Two pumps and their driver box sit in a niche at the back of a drone's spray tank. Please design what holds them.

x forward, y left, z up from the ground, mm. Above is a cross beam: underside z = 438, M6 bolts at x = -106, y = ±45. The tank offers two M8 threads at y = 0, z = 250 and 305, on faces at x = -61 that look rearward; being moulded, they may be 1 mm out. Pump heads hang below z = 222 on axes x = -116, y = ±56, their motors above, joined by four M4 on a 28 mm square around a 26 mm pilot. The driver box, 96 wide and 52 high, mounts behind x = -61 by M4 at y = ±36, z = 368. Some of its leads go forward at z = 415, and their ends, up to 15 mm across, must pass. The niche is 244 wide.

Each pump weighs about 1 kg; assume 5 g on landing. Pesticide splashes. 3,000 a year.

All the mountings lie on three planes, so one sheet bent twice can reach them: a shelf for the pumps, an upright against the tank, and a flange under the cross beam. Laser cutting and a brake suit 3,000 a year, and 5052 bends without cracking at a 3 mm inside radius.

At 5 g the pumps press with 98 N, 55 mm behind the upright. That is 5.4 N·m on a bend 184 mm wide; in 2.5 mm sheet it makes 28 MPa.

The tank's screws get 11 mm holes, 1.5 mm of play all round, to absorb the moulding's error. Above the driver box an 84 x 24 mm window lets the leads' ends through. The upright narrows from 184 to 124 mm towards the top. Powder coating guards against the splashes.

The model, in FreeCAD:

```python
"""Pump bracket."""

import math
import FreeCAD as App
import Part
from FreeCAD import Vector

SIDES = (1, -1)
MOTOR_XY = 630
ARM_Z = 520
ARM_HEADING = 40
BEAM = 58
STUD_X = -684
PLATE = 4
FLOOR_Z = ARM_Z - BEAM / 2
STUD_AT = (MOTOR_XY + STUD_X * math.cos(math.radians(ARM_HEADING)), MOTOR_XY + STUD_X * math.sin(math.radians(ARM_HEADING)))
STUD_NUT = 24
CROSS_BEAM = 25
CROSS_Z = FLOOR_Z - PLATE - STUD_NUT - CROSS_BEAM / 2
HANGER_X, HANGER_SCREWS = -61, [(0, 250), (0, 305)]  # a driver reaches them between the pumps' motors
PUMP_X, PUMP_Y, PUMP_Z = -116, 56, 222
SHELF, SHELF_BEND, SHELF_X, SHELF_HALF, HANGER_HALF = 2.5, 3, (-152, HANGER_X), 92, 62
HANGER_BOLT_Y, HANGER_WINDOW_Z = 45, 415
GEARMOTOR_SCREWS = [(14 * i, 14 * j) for i in SIDES for j in SIDES]
GEARMOTOR_PILOT = 26
SPRAY_HUB_Z = 368
SPRAY_HUB_SCREW = 36


def level(z, points):
    return [Vector(x, y, z) for x, y in points]


def across(x, points):
    return [Vector(x, y, z) for y, z in points]


def flank(y, points):
    return [Vector(x, y, z) for x, z in points]


def discs(d, points, axis):
    return [Part.makeCylinder(d / 2, SHELF, p, axis) for p in points]


def outline(points):
    return Part.Face(Part.makePolygon([*points, points[0]]))


def both_sides(points):
    """A whole outline from its half on one side of the sketch's second axis."""
    return [*points, *((-u, v) for u, v in points[::-1])]


def bends(shape, x):
    """The edges along Y at x."""
    return [e for e in shape.Edges
            if e.BoundBox.YLength > SHELF_HALF and abs(e.CenterOfMass.x - x) < 0.01]


HANGER_TOP = CROSS_Z - CROSS_BEAM / 2
HANGER_REAR = -STUD_AT[0] - 12
SHELF_HOLES = [(GEARMOTOR_PILOT + 0.3, [(PUMP_X, j * PUMP_Y) for j in SIDES]), (4.5, [(PUMP_X + x, j * PUMP_Y + y) for j in SIDES for x, y in GEARMOTOR_SCREWS])]
HANGER_TAPER = (PUMP_Z + 30, PUMP_Z + 110)
HANGER_WINDOW, HANGER_HOLE = (84, 24, 8), 11

rear, front = SHELF_X
bent = [(rear, PUMP_Z), (front, PUMP_Z), (front, HANGER_TOP), (HANGER_REAR, HANGER_TOP), (HANGER_REAR, HANGER_TOP - SHELF),
        (front - SHELF, HANGER_TOP - SHELF), (front - SHELF, PUMP_Z + SHELF), (rear, PUMP_Z + SHELF)]
bracket = outline(flank(-SHELF_HALF, bent)).extrude(Vector(0, 2 * SHELF_HALF, 0))
bracket = bracket.makeFillet(SHELF_BEND, bends(bracket, front - SHELF))
bracket = bracket.makeFillet(SHELF_BEND + SHELF, bends(bracket, front))

edge = [(SHELF_HALF, PUMP_Z - 1), (SHELF_HALF, HANGER_TAPER[0]), (HANGER_HALF, HANGER_TAPER[1]), (HANGER_HALF, HANGER_TOP + 1)]
bracket = bracket.common(outline(across(0, both_sides(edge))).extrude(Vector(rear - 1, 0, 0)))

width, height, r = HANGER_WINDOW
window = Part.makeBox(SHELF, width, height, Vector(front - SHELF, -width / 2, HANGER_WINDOW_Z - height / 2))
window = window.makeFillet(r, [e for e in window.Edges if e.BoundBox.XLength > SHELF / 2])

holes = discs(4.5, across(front, [(j * SPRAY_HUB_SCREW, SPRAY_HUB_Z) for j in SIDES]), Vector(-1, 0, 0))
holes += discs(HANGER_HOLE, across(front, HANGER_SCREWS), Vector(-1, 0, 0))
holes += discs(6.6, level(HANGER_TOP, [(-STUD_AT[0], j * HANGER_BOLT_Y) for j in SIDES]), Vector(0, 0, -1))
for d, points in SHELF_HOLES:
    holes += discs(d, level(PUMP_Z, points), Vector(0, 0, 1))

result = bracket.cut([window, *holes]).removeSplitter()
Part.show(result)
```
